The bottom half of a table-top air controller, 20,000 a year, meets its lid on a level ellipse 146 x 206 mm at z 43 (datum: table, case centre; y away from the user), with lid bosses at x ±50, ending at z 56 (y -48) and z 66 (y 48). Screws of 2.9 mm land at (±41, -42, 35.5), (-46, 2.8 and 48.5, 12, 42), (2.5 and 48.5, 38.5, 21) and, all at z 45, (±48.5, 31), (2.8, 50), (±20, 84). It stands on four glued feet, 12 x 2 mm, at (±30, ±54), carries a 140 g pump (36 mm head, 30 mm motor, axis x -21, z 26, y -10 to 66, in a 40 mm sleeve at y 1 to 23) and a 140 g battery (38 x 68 mm, centre 25.5, 24, underside z 5.7) through a 200 g fall, admits air, emits a buzzer's sound at (-9.5, 80), and clears a 49 mm socket (near end) and, on the right, a 9 mm outlet (y -28) and 3 mm stud (y -19) in its seam.

Most of what is in the case hangs on this one piece, so I mould it in ABS with all its supports in place. The wall is 2.4 mm, and the bowl widens all the way up to the seam, so it leaves the tool without slides. A lip 2 mm high and about 1.1 mm thick locates the lid.

Each screw pillar is 6 mm across at its top, with a 10 mm deep pilot. A 3 mm core from below hollows the rest, to limit sink marks outside. The lid's screws go up through four 10 mm columns with 6.6 mm wells.

Two curved saddles carry the pump's sleeve. Gusseted 1.3 mm stops stand 0.5 mm off each end of the pump, and similar ribs box in the battery; they are there for the fall, which has to be tested. Seven slots of 1.6 x 14 mm admit air and three shorter ones let out the buzzer's sound.

The part in build123d (millimetres):

```python
"""Lower shell."""

import math
from functools import cache
from build123d import *

FINE_SLOPE = math.tan(math.radians(0.6))  # ribs, bosses and bores
CASE_A, CASE_B, SEAM = 73, 103, 43  # half width, half length, height of the seam
WALL = 2.4
FOOT_H = 2
BOWL = [(21, FOOT_H), (10, 4), (2.3, 15), (0, SEAM)]  # control points of the lower shell: how far in from the seam, and how high
LIP_H = 2
LIP_SET = 1.25
COLUMN_X, COLUMN_Y, COLUMN_ZS = 50, 48, (56, 66)
COLUMNS = [(x, y, z) for y, z in zip((-COLUMN_Y, COLUMN_Y), COLUMN_ZS) for x in (-COLUMN_X, COLUMN_X)]
COLUMN_D, WELL_D, WELL_FLOOR = 10, 6.6, 2.5
BOSS_D, PILOT_D, PILOT_DEEP, CORE_D, CLEAR_D = 6, 2.3, 10, 3, 3.2  # for 2.9 screws
RIB = 1.3
VENT_W, VENT_L, VENT_PITCH, VENT_COUNT, VENT_Y = 1.6, 14, 5, 7, -66
BUZZER_AT, SOUND_Y, SOUND_L, SOUND_COUNT = (-9.5, 80), 77.5, 7, 3  # under the main board, over slots in the floor
PORT_Z = 49
PLUG_W = 46
SOCKET_FLOOR = -92
OUTLET_Y = -28
OUTLET_D = 9
OUTLET_FLANGE_D = 12
STUD_AT, STUD_D, STUD_HEAD_D = 9.6, 3, 4.6  # the cap hangs on a stud that is trapped in the seam


def on_seam(y, side):
    """The place on the seam at y: x points out of the case, z up."""
    x = side * CASE_A * math.sqrt(1 - (y / CASE_B) ** 2)
    return Location((x, y, SEAM), (0, 0, math.degrees(math.atan2(y / CASE_B**2, x / CASE_A**2))))


OUTLET = on_seam(OUTLET_Y, 1)
MANIFOLD_Y = -42
MANIFOLD_T = 2
MANIFOLD_EAR = 41
VALVE_H = 15
MANIFOLD_Z = PORT_Z - 2 * MANIFOLD_T - VALVE_H / 2
PUMP_X, PUMP_Y, PUMP_Z = -21, -10, MANIFOLD_Z - 2 * MANIFOLD_T - VALVE_H / 2
PUMP_D = 36
PUMP_L = 34
MOTOR_D = 30
MOTOR_L = 42
SLEEVE_T = 2
PUMP_PLAY, PUMP_STOP_W, PUMP_STOP_Z = 0.5, 20, PUMP_Z - 7
CELL_D = 18.8
PACK_L = 68
PACK_X = 25.5
PACK_Y = 24
PAD_FITTED = 1.3
PACK_Z = FOOT_H + WALL + PAD_FITTED
BRIDGE_Y = 12
BRIDGE_Z = 42
BRIDGE_XS = (-46, 2.8, 48.5)
GUARD_Y = 38.5
GUARD_Z = 21
GUARD_SPAN = 46
GUARD_SCREWS = [(PACK_X + side * GUARD_SPAN / 2, GUARD_Y) for side in (-1, 1)]
MAIN_Z = SEAM + LIP_H
MAIN_SCREWS = [(-48.5, 31), (48.5, 31), (2.8, 50), (-20, 84), (20, 84)]


def loop(points):
    return Wire([Edge.make_spline(points, periodic=True, parameters=list(range(len(points) + 1)))])


def egg(z, a, b, tilt=0, full=2):
    """An outline of the case: an ellipse. A full above 2 would swell its far half; here it stays at 2."""
    turns = [2 * math.pi * k / 32 for k in range(32)]
    reach = lambda t: (abs(math.cos(t)) ** full + math.sin(t) ** full) ** (-1 / full) if math.sin(t) > 0 else 1
    return loop([(Location((0, 0, z), (tilt, 0, 0)) * Pos(a * reach(t) * math.cos(t), b * reach(t) * math.sin(t))).position for t in turns])


def slab(x=(-500, 500), y=(-500, 500), z=(-500, 500)):
    return Solid.make_box(x[1] - x[0], y[1] - y[0], z[1] - z[0], Plane(origin=(x[0], y[0], z[0])))


def rod(start, end, d, d_end=None):
    way = Vector(end) - Vector(start)
    plane = Plane(origin=start, z_dir=way)
    return Solid.make_cylinder(d / 2, way.length, plane) if d_end in (None, d) else Solid.make_cone(d / 2, d_end / 2, way.length, plane)


def post(x, y, tip, root, d, slope=FINE_SLOPE):
    """A round boss or core pin, d across at its tip and drafted toward its root."""
    return rod((x, y, tip), (x, y, root), d, d + 2 * slope * abs(tip - root))


def blade(length, width, tip, root, slope=FINE_SLOPE):
    """A rib or slot of that size at its tip, drafted toward its root."""
    grow = 2 * slope * abs(tip - root)
    return Solid.make_loft([Wire.make_rect(length + g, width + g, Plane.XY.offset(z)) for z, g in ((tip, 0), (root, grow))], ruled=True)


@cache
def lower_body(wall=0.0):
    bowl = Edge.make_bezier(*BOWL)
    points = [bowl @ (k / 14) + (bowl % (k / 14)).rotate(Axis.Z, -90) * wall for k in range(15)]
    if wall:
        points[0], points[-1] = Vector(points[0].X, FOOT_H + wall), points[-1] + bowl % 1 * (LIP_H + 1)
    return Solid.make_loft([egg(p.Y, CASE_A - p.X, CASE_B - p.X) for p in points])


def pillars():
    """x, y and height of each screw boss that stands on the floor."""
    return [(x, MANIFOLD_Y, MANIFOLD_Z - MANIFOLD_T) for x in (-MANIFOLD_EAR, MANIFOLD_EAR)] + [(x, BRIDGE_Y, BRIDGE_Z) for x in BRIDGE_XS] + [(x, y, MAIN_Z) for x, y in MAIN_SCREWS] + [(x, y, GUARD_Z) for x, y in GUARD_SCREWS]


def outlet_notches():
    return [OUTLET * rod((-6, y, 0), (30, y, 0), size + 0.2) for y, size in ((0, OUTLET_D), (STUD_AT, STUD_D))]


floor = FOOT_H + WALL
with BuildPart() as inside:
    add([post(x, y, z, 0, COLUMN_D) for x, y, z in COLUMNS])
    add([post(x, y, z, 0, BOSS_D) for x, y, z in pillars()])
    add([Pos(PUMP_X, BRIDGE_Y + y) * blade(PUMP_D, RIB, PUMP_Z - 10, 0) for y in (-7, 7)])  # pump saddles
    add(rod((PUMP_X, 0, PUMP_Z), (PUMP_X, 30, PUMP_Z), PUMP_D + 2 * SLEEVE_T), mode=Mode.SUBTRACT)
    add(Pos(PUMP_X, PUMP_Y + PUMP_L + MOTOR_L - 8) * blade(MOTOR_D - 2, RIB, PUMP_Z - 10, 0))  # stops the motor in a fall
    add(rod((PUMP_X, 40, PUMP_Z), (PUMP_X, 70, PUMP_Z), MOTOR_D + 2), mode=Mode.SUBTRACT)
    for y, out in ((PUMP_Y, -1), (PUMP_Y + PUMP_L + MOTOR_L, 1)):  # a gusseted stop at each end of the pump
        add(Pos(PUMP_X, y + out * (PUMP_PLAY + RIB / 2)) * blade(PUMP_STOP_W, RIB, PUMP_STOP_Z, 0))
        add([Pos(PUMP_X + x, y + out * (PUMP_PLAY + RIB / 2 + 3)) * blade(RIB, 6, PUMP_STOP_Z - 1, 0) for x in (-5, 5)])
    add([Pos(x, MANIFOLD_Y) * blade(RIB, 15, MANIFOLD_Z - MANIFOLD_T - PILOT_DEEP - 1, 0) for x in (-MANIFOLD_EAR, MANIFOLD_EAR)])  # stiffen the manifold's pillars
    add([Pos(PACK_X, PACK_Y + side * (PACK_L / 2 + 1)) * blade(24, RIB, floor + 8, 0) for side in (-1, 1)])  # battery bay
    add([Pos(PACK_X + x, PACK_Y + side * (PACK_L / 2 + 4)) * blade(RIB, 6, floor + 7, 0) for x in (-7, 7) for side in (-1, 1)])
    add([Pos(PACK_X + side * (CELL_D + 1), PACK_Y + 10) * blade(RIB, 12, PACK_Z + CELL_D / 2, 0) for side in (-1, 1)])
    add(Pos(GUARD_SCREWS[1]) * blade(2 * RIB, 14, GUARD_Z - 0.5, 0))  # ties the guard's pillar to its neighbours
    add(lower_body(WALL / 2) + slab(z=(SEAM, 100)), mode=Mode.INTERSECT)
with BuildPart() as shell:
    add(lower_body())
    with BuildSketch(Plane.XY.offset(SEAM)):
        Ellipse(CASE_A - LIP_SET, CASE_B - LIP_SET)
    extrude(amount=LIP_H)
    add(lower_body(WALL), mode=Mode.SUBTRACT)
    add(inside.part)
    add([post(x, y, z - WELL_FLOOR, 0, WELL_D) for x, y, z in COLUMNS], mode=Mode.SUBTRACT)
    add([rod((x, y, z - WELL_FLOOR - 1), (x, y, z + 1), CLEAR_D) for x, y, z in COLUMNS], mode=Mode.SUBTRACT)
    add([post(x, y, z - PILOT_DEEP, z + 1, PILOT_D - 0.15) for x, y, z in pillars()], mode=Mode.SUBTRACT)
    add([post(x, y, z - PILOT_DEEP - 1.5, 0, CORE_D) for x, y, z in pillars()], mode=Mode.SUBTRACT)
    with BuildSketch():  # air inlet and sound outlet
        with Locations((BUZZER_AT[0], SOUND_Y)):
            with GridLocations(VENT_PITCH, 0, SOUND_COUNT, 1):
                SlotOverall(SOUND_L, VENT_W, rotation=90)
        with Locations((0, VENT_Y)):
            with GridLocations(VENT_PITCH, 0, VENT_COUNT, 1):
                SlotOverall(VENT_L, VENT_W, rotation=90)
    extrude(amount=floor + 1, mode=Mode.SUBTRACT)
    add(slab((-PLUG_W / 2 - 2, PLUG_W / 2 + 2), (-120, SOCKET_FLOOR), (SEAM, SEAM + 5)), mode=Mode.SUBTRACT)
    add([*outlet_notches(), OUTLET * slab((-6, 6), (-OUTLET_FLANGE_D / 2 - 1, STUD_AT + STUD_HEAD_D / 2 + 1), (0, 5))], mode=Mode.SUBTRACT)

result = shell.part
```
